Cooling air for the motor controller in the pod's tail comes in through a filter in the rear hatch. We need a scoop over that opening that catches the airstream and keeps most rain out. It's bonded to the hatch; 60 a year, -15 to 45 °C.

x is across from the centre line, y aft, z up. The hatch's outside is a superellipse, half width / bottom / top / exponent: y 310: 92/-213/-24/3.8; 450: 80/-185/-28/3.4; 530: 60/-158/-42/2.6. The hatch ends at y = 518.

The filter sits in a collar 60 wide, from y = 446 to 500, with its top at z = -25. Its free opening is about 2,500 mm², and the scoop shouldn't be the narrowest point. Two 12 mm antennas stand at x = ±54, y = 425, on 15 mm bosses that rise out of the hatch to z = -27. Water that gets in must be able to leave before it rises over the collar.

The scoop has to sit on a doubly curved back and stay smooth in the airflow. I sinter it in PA12, dyed black, with its underside cut to the hatch's shape plus 0.15 mm for glue.

It runs from y = 420 to 516, so it covers the collar and ends just ahead of the hatch's edge. The front is fully open. Inside the 2 mm walls the mouth is about 80 mm wide and 38 mm high. With its rounded corners that leaves roughly 2,700 mm², more than the filter's opening.

The outside is 84 mm wide at the mouth, which leaves 6 mm to each antenna and 4.4 mm to its boss. The roof peaks at z = 14 and then falls to z = -22 at the tail, where the end wall is 4 mm thick.

Rain that gets in runs aft, since the hatch slopes down that way. A 6 mm drain through the end wall, level with the hatch's surface, lets it out below the top of the collar. The hatch also falls away to each side, so a puddle up to 4 mm deep stays in each rear corner, its surface 13 mm below the collar's top.

CAD program (FreeCAD, mm):

```python
"""Air scoop."""

import math
import FreeCAD as App
import Part
from FreeCAD import Vector

BOND = 0.15  # glue line
POD_WALL = 2
POD_ROWS = [  # y, half width, bottom, top, fullness
    (-825, 13, -157, -131, 2), (-810, 27, -171, -112, 2), (-772, 49, -193, -76, 2.2), (-705, 71, -216, -38, 2.6),
    (-600, 84, -235, -12, 3), (-450, 90, -243, 6, 3.4), (-300, 92, -243, 16, 3.6), (-110, 94, -236, 20, 3.8),
    (50, 94, -228, 14, 3.8), (225, 94, -221, -8, 3.8), (310, 92, -213, -24, 3.8), (450, 80, -185, -28, 3.4), (530, 60, -158, -42, 2.6)]
REAR_SEAM = 310
POD_END = POD_ROWS[-1][0]
SCOOP_ROWS = [(420, 42, -70, 13, 3), (470, 43, -70, 14, 3), (498, 41, -70, 8, 2.8), (516, 35, -70, -22, 2.4)]


def sin(degrees):
    return math.sin(math.radians(degrees))


def cos(degrees):
    return math.cos(math.radians(degrees))


def pin(d, start, way, length):
    """A boss or a hole: d across, from start along way."""
    return Part.makeCylinder(d / 2, length, start, way)


def row_at(rows, y):
    """Half width, bottom, top and fullness at y, on curves that pass through the rows and never overshoot them."""
    rates = [[(v - u) / (b[0] - a[0]) for u, v in zip(a[1:], b[1:])] for a, b in zip(rows, rows[1:])]
    slopes = [rates[0], *([2 * p * q / (p + q) if p * q > 0 else 0 for p, q in zip(a, b)] for a, b in zip(rates, rates[1:])), rates[-1]]
    k = min(max(sum(row[0] <= y for row in rows) - 1, 0), len(rows) - 2)
    h = rows[k + 1][0] - rows[k][0]
    t = (y - rows[k][0]) / h
    return [(1 + 2 * t) * (1 - t) ** 2 * a + t * (1 - t) ** 2 * h * p + t * t * (3 - 2 * t) * b + t * t * (t - 1) * h * q
            for a, b, p, q in zip(rows[k][1:], rows[k + 1][1:], slopes[k], slopes[k + 1])]


def inset_row(rows, y, inset):
    here, ahead = row_at(rows, y), row_at(rows, y + 0.1)
    return [v + way * inset * math.hypot(1, (w - v) / 0.1) for v, w, way in zip(here, ahead, (-1, 1, -1, 0))]


def oval(y, half, bottom, top, fullness):
    points = []
    for k in range(32):
        u, v = sin(k * 11.25), -cos(k * 11.25)
        r = (abs(u) ** fullness + abs(v) ** fullness) ** (-1 / fullness)
        points.append(Vector(half * r * u, y, (bottom + top) / 2 + (top - bottom) / 2 * r * v))
    curve = Part.BSplineCurve()
    curve.interpolate(Points=points, PeriodicFlag=True, Parameters=[float(k) for k in range(33)])
    return Part.Wire([curve.toShape()])


def body(rows, y0=None, y1=None, inset=0, step=14):
    """A smooth solid through the rows from y0 to y1, inset from their skin."""
    y0, y1 = rows[0][0] if y0 is None else y0, rows[-1][0] if y1 is None else y1
    fine = [y0 + (y1 - y0) * k / 200 for k in range(201)]
    run = [0]
    for a, b in zip(fine, fine[1:]):
        run.append(run[-1] + math.hypot(b - a, row_at(rows, b)[0] - row_at(rows, a)[0]))
    count = max(3, round(run[-1] / step))
    stations = [fine[min(range(201), key=lambda i: abs(run[i] - run[-1] * k / count))] for k in range(count + 1)]
    return Part.makeLoft([oval(y, *inset_row(rows, y, inset)) for y in stations], True, False, False, 8)


def bay(inset=0):
    return body(POD_ROWS, REAR_SEAM, POD_END, inset)


def make_air_scoop():
    part = body(SCOOP_ROWS, step=6)
    part = part.cut(body(SCOOP_ROWS, SCOOP_ROWS[0][0] - 1, SCOOP_ROWS[-1][0] - 4, POD_WALL, step=6))
    part = part.cut(bay(-BOND))
    return part.cut(pin(6, Vector(0, SCOOP_ROWS[-1][0], -38), Vector(0, -1, 0), 6))  # with a drain at its back


result = make_air_scoop()
Part.show(result)
```
